- A grip pad between a quadcopter's flat metal roof and the battery strapped on it, at the front left. Three others share the load.
- All positions in mm from the aircraft's centre, x forward, y left.
- The roof's left edge runs at y = 16.5 up to x = 33.5, then widens.
- A screw head stands at (42.7, 12), 5.7 across and 1.65 high. The battery must not touch it.
- The roof has a window with corners (18, 2), (30, 2), (30, 8.7) and (26.5, 8.7).
- Battery and cargo, balanced over x = 0, press on the four pads with 42 N at rest and 123 N at full thrust, and must not slide when the aircraft pitches. The two rear pads have their middles at x = -70.
- Sun, damp, dust and cold. 5,000 a year.

Height comes first: the battery has to ride above a 1.65 mm screw head. The solid base is 1.7 mm and the tread adds 0.3 mm, so the battery clears the head by 0.35 mm, but by only 0.05 mm if the tread is ever pressed flat. The load sits 14 mm behind the middle of this pad and 70 mm ahead of the rear pads', so the front pair carries 70/84 of it, and this pad's share is 51 N at full thrust.

EPDM stands up to sun and damp, and pressing forms the outline and tread together. The tread is a field of small square studs turned to diamonds, 1.1 mm wide at the foot and 0.8 mm at the top. Their edges grip the battery's wrap along and across the aircraft, and their sloping sides leave the mould easily.

The outer edge follows the roof's edge at y = 16.5. The front stops at x = 38.7, about 1 mm short of the screw head, and the inner edge steps outward at the window, overlapping its rim by about half a millimetre. The back is plain and flat for an adhesive film.

The part in CadQuery (millimetres):

```python
"""Front pad left."""

import math
import cadquery as cq

PAD_T, STUD_H, STUD_PITCH, STUD_FOOT, STUD_TOP = 2, 0.3, 1.4, 1.1, 0.8
FRONT_PAD = [(-9.7, 6.7, 1.5), (-5, 6.3, 1), (-2.5, 7.7, 1), (6, 7.7, 1), (9.5, 4.7, 1), (19, 4.7, 1), (24, 8, 2), (30, 8.3, 1), (33, 6.4, 1),
             (38.7, 6.7, 1.5), (38.7, 11, 1.5), (31.5, 16.5, 2), (-4, 16.5, 2), (-9.7, 11.7, 2)]


def outline(corners, height):
    """A plate from corners (x, y, radius)."""
    plate = cq.Workplane("XY").polyline([c[:2] for c in corners]).close().extrude(height)
    for x, y, r in corners:
        if r:
            plate = plate.edges("|Z").edges(cq.selectors.NearestToPointSelector((x, y, height / 2))).fillet(r)
    return plate


def battery_pad(corners):
    """A rubber pad with a diamond tread."""
    base = PAD_T - STUD_H
    pad, step = outline(corners, base), STUD_PITCH / math.sqrt(2)
    body, rim = pad.solids().val(), pad.faces("<Z").wires().val()
    box = body.BoundingBox()
    grid = [(i * step, j * step) for i in range(int(box.xmin / step), int(box.xmax / step) + 1) for j in range(int(box.ymax / step) + 1) if (i + j) % 2]
    spots = [(x, y) for x, y in grid
             if body.isInside(cq.Vector(x, y, base / 2))
             and rim.distance(cq.Vertex.makeVertex(x, y, 0)) > STUD_FOOT / math.sqrt(2) + 0.05]
    stud = (
        cq.Workplane("XY", origin=(0, 0, base))
        .polygon(4, STUD_FOOT * math.sqrt(2))
        .workplane(offset=STUD_H)
        .polygon(4, STUD_TOP * math.sqrt(2))
        .loft(ruled=True)
        .val()
    )
    studs = cq.Workplane("XY").pushPoints(spots).eachpoint(lambda loc: stud.moved(loc))
    return pad.union(studs)


result = battery_pad(FRONT_PAD)
```
